A climbing mechanism is mounted on the hollow rails of a small robot by this bracket, which pupils fit and remove by hand. With the datum on the rail's outer face at mid-height, the rail is 25.4 mm deep and open below behind a 2.4 mm wall, whose outer face leans in by 1 degree toward a 1.8 mm bevel on the top edge; its top has a groove 3.6 mm wide and 1 mm deep, starting 4 mm in, and its lower edge has notches 4 mm wide at the mouth and 1.6 mm high, with flanks at 35 degrees to the vertical, 9.5 mm either side of the bracket's centre. Plates 3 mm thick are pinned to a flat face 13.5 mm outside the rail, on a 4 x 4 grid of 9 mm pitch, by 5.4 mm snap pins of 12.2 mm grip that must be reachable for release; their barbs spring out to 6.5 mm and end 1.9 mm past the grip, and each plate has four, in the top and bottom rows or the middle four holes; the worst loads are 24 N upward, 12 mm outside the rail, or a 0.43 N m twist that lifts the outer side, with 0.12 N m the other way at the lift's upper stops, and 3,000 brackets are needed a year.

The 24 N and the 0.43 N m both lift the outer side, which swings the bracket's lower edge away from the rail. So the lower jaw does the holding: a heel 0.8 mm high stands behind the rail's 2.4 mm wall. The upper jaw keeps the bracket from falling off, and takes the lighter, opposite twist when the lift creeps onto its upper stops, with a 0.6 mm bump in the groove. A 35 degree ramp behind the bump lets a hand tilt it free. Two keys enter the notches and stop it sliding along the rail.

ABS, injection moulded, gives a clip that springs and 16 accurate holes in one piece. The block is 36 x 36 mm and 9 mm thick, so plate and block make 12 mm and the pins catch behind it. Blind 4 mm holes between the grid holes core it against sinking. Slides form the plate's face and the rail side, where windows give room for barbs and let tweezers reach the pins in the middle four holes. The two outer holes of each middle row end blind in the neck, 5.7 mm wide, where 6.5 mm barbs can neither spring out nor be pinched: no snap pin belongs in those four.

The part in CadQuery (millimetres):

```python
"""Rail bracket. A block of 4 x 4 holes on a clip; the rail lies along x, its face on y = 0 and its middle at z = 0."""

from math import radians, sqrt, tan
import cadquery as cq

GRID = 9
HOLE_D = 5.7
END_D = 5.2
LEAD_IN = 0.3
PLAY = 0.2  # between faces that slide
DRAFT, FIT_DRAFT = 1, 0.6  # of walls, and of faces that fit
WEB, RIB, CORE_D = 2.4, 1.8, 3.6  # what is left of cored faces, and the holes that core a block
RAIL_H = 25.4
RAIL_EDGE = 1.8
WALL = 2
RAIL_WALL = 2.4
GROOVE_IN = 4
INDEX_PITCH, INDEX_W, INDEX_H = 19, 4, 1.6  # notches that locate the clips
CLIP_T, CLIP_REACH, CLIP_BUMP, NECK_H = 2.4, 9, 0.6, 18.4
CLIP_RAMP = 35  # behind the upper bump, so that a hand tilts the bracket off
CLIP_PLAY, BRACKET_OFF = 0.05, 4.5  # from the rail's face to the block
BRACKET = 4 * GRID
SIDES = (-1, 1)  # the bracket's two ends, along x


def level(y):
    """A workplane across y, which looks away from the rail."""
    return cq.Workplane("XZ", origin=(0, y, 0))


def spread(depth):
    """How far a face that fits leans over a depth."""
    return depth * tan(radians(FIT_DRAFT))


def inset(points, distance):
    """A counterclockwise outline with each of its sides moved inward."""
    moved = []
    for a, b, c in zip(points[-1:] + points[:-1], points, points[1:] + points[:1]):
        u = cq.Vector(b[0] - a[0], b[1] - a[1], 0).normalized()
        v = cq.Vector(c[0] - b[0], c[1] - b[1], 0).normalized()
        k = distance / (1 + u.dot(v))
        moved.append((b[0] - k * (u.y + v.y), b[1] + k * (u.x + v.x)))
    return moved


block_y, jaw = -BRACKET_OFF - GRID / 2, RAIL_H / 2 + CLIP_PLAY
back, run, lean = -CLIP_PLAY - CLIP_T, 1 / tan(radians(CLIP_RAMP)), (RAIL_H - RAIL_EDGE) * tan(radians(DRAFT))
ramp, heel = GROOVE_IN + 0.1 - CLIP_PLAY * run, CLIP_BUMP + PLAY

clip = [
    (back, -jaw - CLIP_T), (CLIP_REACH, -jaw - CLIP_T), (CLIP_REACH, -jaw - 1.2), (RAIL_WALL + 2.8, -jaw), (RAIL_WALL + 1.2, heel - jaw),
    (RAIL_WALL, heel - jaw), (RAIL_WALL, -jaw), (-CLIP_PLAY, -jaw), (lean - CLIP_PLAY, jaw - 1), (lean + 0.9, jaw), (ramp, jaw),
    (ramp + CLIP_BUMP * run, jaw - CLIP_BUMP), (GROOVE_IN + 1.6, jaw - CLIP_BUMP), (CLIP_REACH - 1.2, jaw), (CLIP_REACH, jaw + 1.2), (CLIP_REACH, jaw + CLIP_T),
    (back, jaw + CLIP_T),
]
front = -BRACKET_OFF - GRID - 1
neck_and_block = [
    (back, NECK_H / 2), (-BRACKET_OFF, NECK_H / 2), (-BRACKET_OFF, BRACKET / 2), (front, BRACKET / 2),
    (front, -BRACKET / 2), (-BRACKET_OFF, -BRACKET / 2), (-BRACKET_OFF, -NECK_H / 2), (back, -NECK_H / 2),
]


def section(x):
    """The drafted outline at x, with the clip's two back corners rounded."""
    points = inset(clip + neck_and_block, spread(abs(x)))
    last = len(clip) - 1
    (y, low), (_, high) = points[0], points[last]
    r = 3 - spread(abs(x))
    m = r * (1 - sqrt(0.5))
    return (
        cq.Workplane("YZ", origin=(x, 0, 0))
        .moveTo(y + r, low)
        .polyline(points[1:last] + [(y + r, high)], includeCurrent=True)
        .threePointArc((y + m, high - m), (y, high - r))
        .polyline(points[last + 1:] + [(y, low + r)], includeCurrent=True)
        .threePointArc((y + m, low + m), (y + r, low))
        .close()
        .val()
    )


left, right = [cq.Solid.makeLoft([section(0), section(side * BRACKET / 2)], True) for side in SIDES]
bracket = cq.Workplane(obj=left).union(cq.Workplane(obj=right))

# the face for the plate is flat
face = level(-BRACKET_OFF - GRID)
bracket = bracket.cut(level(-BRACKET_OFF - GRID).rect(2 * BRACKET, 2 * BRACKET).extrude(GRID))

# The grid's holes, and between them the holes that core block and neck.
bracket = (
    bracket.copyWorkplane(face)
    .rarray(GRID, GRID, 4, 4)
    .cskHole(HOLE_D, HOLE_D + 2 * LEAD_IN, 90, depth=GRID)
    .copyWorkplane(level(-BRACKET_OFF))
    .rarray(3 * GRID, GRID, 2, 2)
    .circle(HOLE_D / 2)
    .cutBlind(-(BRACKET_OFF - WALL), taper=FIT_DRAFT)
    .copyWorkplane(face)
    .rarray(GRID, GRID, 3, 3)
    .circle((CORE_D + 0.4) / 2)
    .cutBlind(-(GRID - RIB), taper=FIT_DRAFT)
    .copyWorkplane(level(-BRACKET_OFF - WALL))
    .pushPoints([(side * (GRID + 0.6), 0) for side in SIDES])
    .circle(WEB / 2)
    .cutBlind(-BRACKET_OFF, taper=FIT_DRAFT)
)

# On the rail's side: a relief round the keys, and rooms for the pins' barbs,
# where tweezers pinch those of a pin that is turned crosswise.
relief = 2 * CLIP_REACH + 0.3
bottom, top = -RAIL_H / 2 - PLAY, NECK_H / 2
rooms = (
    cq.Sketch()
    .rarray(GRID, GRID, 1, 2)
    .rect(2 * GRID - 1.4 + 2 * spread(BRACKET_OFF), 7 + 2 * spread(BRACKET_OFF))
    .reset()
    .vertices()
    .fillet(2.5 + spread(BRACKET_OFF))
    .reset()
)
bracket = (
    bracket.copyWorkplane(level(2 * CLIP_REACH))
    .moveTo(0, (bottom + top) / 2)
    .rect(INDEX_PITCH + INDEX_W + 0.6 + 2 * spread(relief), top - bottom + 2 * spread(relief))
    .cutBlind(relief, taper=FIT_DRAFT)
    .copyWorkplane(level(0))
    .placeSketch(rooms)
    .cutBlind(BRACKET_OFF, taper=FIT_DRAFT)
)

# keys for the rail's notches
key_w, key_h = INDEX_W + 0.1, INDEX_H + PLAY
key_top = key_w / 2 - key_h / tan(radians(55))
index_key = (
    cq.Workplane("XZ")
    .polyline([(-key_w / 2, 0), (key_w / 2, 0), (key_top, key_h), (-key_top, key_h)])
    .close()
    .extrude(1, both=True)
)
for side in SIDES:
    bracket = bracket.union(index_key.translate((side * INDEX_PITCH / 2, 0.5, -RAIL_H / 2 - 0.3)))

for side in SIDES:  # the end holes stop at the first column, where their cores meet its pins
    end = cq.Plane(origin=(side * BRACKET / 2, block_y, 0), xDir=(0, 1, 0), normal=(side, 0, 0))
    bracket = (
        bracket.copyWorkplane(cq.Workplane(end))
        .rarray(GRID, GRID, 1, 4)
        .cskHole(END_D, END_D + 2 * LEAD_IN, 90, depth=GRID / 2)
    )

result = bracket
```
